At the very end of a robot's arm, the tool flange turns in two bearings inside an aluminium neck. The front of the neck needs a part that keeps the bearings in and the spatter out.

All distances are from the wrist centre, forward:
- neck: bore 32 mm, outside 48 mm, front face at 69.5, four M2.5 threads on a 40 mm circle
- front bearing: 15 × 32 × 9 mm, its outer ring ending at 68; this ring must be clamped without play
- flange: a ground journal 20 mm thick from 68 to 76, then a disc 50 mm across that turns, with four M6 threads right through it on a 40 mm circle
- shaft seal: 20 × 28 × 4 mm
- outward push on the bearings: 350 N
- as little weight as possible, since the arm carries it everywhere

One per robot, 1,000 a year.

There are 6.5 mm between the neck's face and the turning disc, and clamp, seal and screws must share them.

A spigot of 31.96 mm enters the neck's bore and presses on the bearing's outer ring at 68. The flange in front of it starts at 70, half a millimetre clear of the neck. That gap is deliberate: the screws pull on the bearing, and the ring can't bottom on the neck first.

The ring ends at 75, which leaves 1 mm to the disc. The seal sits in a 28 mm seat in the front 4 mm. Behind it, the bore narrows to 24 mm, which holds the seal and clears the journal by 2 mm.

The ring goes onto the journal before the bearings do, so the disc already stands in front of it. The screws and their key therefore pass through the disc's M6 threads: the heads are 4.5 mm across, the threads' core 4.9 mm. Screw heads sink into 5 mm counterbores, with 2.5 mm of metal under them. At 350 N, four M2.5 screws see about 26 N/mm² each beyond their tightening.

Aluminium 6061 keeps the weight down and turns quickly. The ring is painted like the neck, but hot spatter burns through paint: it's the disc and the seal that keep it from the bearings. The spigot and the seal's seat stay bare, as a coat would fill the spigot's 0.04 mm of play.

The part in CadQuery (millimetres):

```python
"""Nose ring. Its spigot clamps the outer rings of the flange's two bearings, and the spacer between them, against the floor of the neck's bore. z runs forward from the wrist centre."""

import cadquery as cq

SLIP = 0.04
LEAD = 0.3
CLEAR = {2.5: 2.9, 3: 3.4, 4: 4.5, 5: 5.5, 6: 6.6, 8: 9, 10: 11, 12: 13.5, 16: 18}
FLANGE_BEARING = (15, 32, 9)
FLANGE_SEAL = (20, 28, 4)
TILT_NECK_D, TILT_FRONT, NOSE_RING = 48, 68, 7
TILT_FACE, NOSE_GAP, NOSE_SCREW_SEAT = 69.5, 0.5, 72.5  # the nose ring's spigot clamps the bearings, so its flange stays clear of the face
FLANGE_BOLT_CIRCLE = 40

end = TILT_FRONT + NOSE_RING
spigot_r = (FLANGE_BEARING[1] - SLIP) / 2
flange_r = TILT_NECK_D / 2
flange_z = TILT_FACE + NOSE_GAP
bore_r = 24 / 2
seal_r = FLANGE_SEAL[1] / 2
seal_z = end - FLANGE_SEAL[2]

# (radius, z) corners, with a lead-in on each edge that stands out
profile = [
    (spigot_r - LEAD, TILT_FRONT),
    (spigot_r, TILT_FRONT + LEAD),
    (spigot_r, flange_z),
    (flange_r - LEAD, flange_z),
    (flange_r, flange_z + LEAD),
    (flange_r, end - LEAD),
    (flange_r - LEAD, end),
    (seal_r + LEAD, end),
    (seal_r, end - LEAD),
    (seal_r, seal_z),
    (bore_r + LEAD, seal_z),
    (bore_r, seal_z - LEAD),
    (bore_r, TILT_FRONT + LEAD),
    (bore_r + LEAD, TILT_FRONT),
]

result = (
    cq.Workplane("XZ")
    .polyline(profile)
    .close()
    .revolve(360, (0, 0, 0), (0, 1, 0))
    # screw holes with flat seats
    .faces(">Z")
    .workplane(origin=(0, 0, end))
    .polarArray(FLANGE_BOLT_CIRCLE / 2, 45, 360, 4)
    .cboreHole(CLEAR[2.5], 5, end - NOSE_SCREW_SEAT)
)
```
